Carbon-fibre tubes crush when a screw is tightened across them. Ours are robot rods, 28 mm outside and 25 mm inside, and we need something inside each end to prevent this.

- An M5 screw crosses the tube 14 mm from its end and pulls two 14 mm bushes together from outside, through a metal sleeve. Its tension is up to 6 kN.
- The part may not stick out of the tube's end, nor rattle or wander when the screw is out.
- The rods are thrown about at 5 g, so every gram counts.
- Each robot has eight rods, so we need 960 a year.

The squeeze has to pass straight across the tube, so a solid plug fills the bore. Under the bushes the pressure is about 6,000 N / 130 mm² = 46 MPa, which 6061-T6 carries easily. The plug weighs about 25 g; steel would weigh about 70 g.

It is a simple turned slug, 24.8 mm in diameter, which leaves 0.1 mm all round for epoxy. The glue keeps it in place without the screw and fills the gap through which the squeeze must pass.

The length is 20 mm from the tube's end. That supports all but the last millimetre or so of the bush's width, and the sleeve and tube wall spread the load there. A 5.5 mm cross hole at 14 mm passes the M5 screw. The inner end has a 1 mm chamfer.

The part in FreeCAD (millimetres):

```python
"""Tube plug. z runs into the tube from the centre of the rod's end joint; the tube's end is at z = 68."""

import FreeCAD as App
import Part
from FreeCAD import Vector

CLEAR = {3: 3.4, 4: 4.5, 5: 5.5, 6: 6.6, 8: 9, 12: 13.5, 16: 17.5}
TUBE_BORE = 25
TUBE_Z = 68
GLUE_GAP = 0.1
CROSS_Z = 82
PLUG_L = 20  # bears the cross screw's squeeze inside the tube

plug = Part.makeCylinder(TUBE_BORE / 2 - GLUE_GAP, PLUG_L, Vector(0, 0, TUBE_Z))
top_edges = [e for e in plug.Edges if abs(e.CenterOfMass.z - (TUBE_Z + PLUG_L)) < 1e-3]
plug = plug.makeChamfer(1, top_edges)

hole = Part.makeCylinder(CLEAR[5] / 2, 2 * TUBE_BORE, Vector(-TUBE_BORE, 0, CROSS_Z), Vector(1, 0, 0))
plug = plug.cut(hole)

result = plug
Part.show(result)
```
